A folding drone arm needs a link on each side that lets it drop by 100° and then stops it. Datum is the link's pivot, a 5 mm pin on the moving half. A second 5 mm pin, on the fixed half, stands 14.2 mm from the pivot when the arm is raised and 45.1 mm from it at 100°. In between it must run free. Both pins have 8 mm flanges that hold the link on, with 2.3 mm between flange and arm.

If somebody pushes the folded motors on with 25 N, each of the two links takes about 175 N of tension. Grit gets in, and there's no lubrication. We need 600 a year.

With 2.3 mm under the flanges, 2 mm sheet leaves 0.3 mm of play. A flat link with one hole and one slot is a laser job, and the sheet is 7075-T6. For the 25 N push alone, at the 21 MPa worked out below, 6061-T6, which yields at about 240 MPa, would do at the same width. The stronger sheet is margin for the knock when the arm drops onto its stop, which that sum leaves out: let the first arm drop a few times, and look for a stretched slot. The link is anodised black afterwards.

The hole and slot are 5.4 mm wide, so grit doesn't jam the 5 mm pins. The slot's far end meets the pin at 45.1 mm, and so stops the arm at 100°. Its near end leaves about 3 mm to spare when the arm is raised, so the arm closes on its own faces and never on the link.

The strip is 9.5 mm wide, which leaves 2.05 mm beside the slot: 175 / (2 × 2.05 × 2) = 21 MPa. Beyond the slot's end stand 4 mm, because that metal takes the stop. The pivot eye is 11 mm across and blends into the strip with 4 mm radii.

The model, in OpenSCAD:

```openscad
// Stay. Origin at its pivot. The slot's far end stops the fold.

$fn = 96;
eps = 0.01;

SHEET = 2;
// Hinge axis and pins are given as [x, z] from the middle of the arm's mating face, with the arm raised: x outward, z up
FOLD_X = -21;
FOLD_Z = -24;
FOLD_MAX = 100;
STAY_PIN = [-7, -8];
STAY_PIVOT = [3.5, 1.5];
STAY_W = 9.5;
STAY_EYE_D = 11;
STAY_SLOT = 5.4;
STAY_END = 4;
SPACER_D = 5;

// The point r along a direction and `across` to its left.
function polar(r, angle, across = 0) =
    [r * cos(angle) - across * sin(angle), r * sin(angle) + across * cos(angle)];

// Where a point [x, z] of the moving half lies once the arm has folded.
function folded(point, angle) =
    polar(point[0] - FOLD_X, -angle, point[1] - FOLD_Z) + [FOLD_X, FOLD_Z];

// From the link's pivot on the moving half to the pin on the fixed half: distance.
function stay_reach(angle) = norm(STAY_PIN - folded(STAY_PIVOT, angle));

module slot(a, b, width) {
    hull()
        for (p = [a, b])
            translate(p) circle(d = width);
}

first = stay_reach(0) - 3;
last = stay_reach(FOLD_MAX) - (STAY_SLOT - SPACER_D) / 2;

difference() {
    linear_extrude(SHEET)
        offset(r = -4) offset(delta = 4) {
            slot([0, 0], [last + STAY_END - (STAY_W - STAY_SLOT) / 2, 0], STAY_W);
            circle(d = STAY_EYE_D);
        }
    translate([0, 0, -eps])
        linear_extrude(SHEET + 2 * eps) {
            circle(d = STAY_SLOT);
            slot([first, 0], [last, 0], STAY_SLOT);
        }
}
```
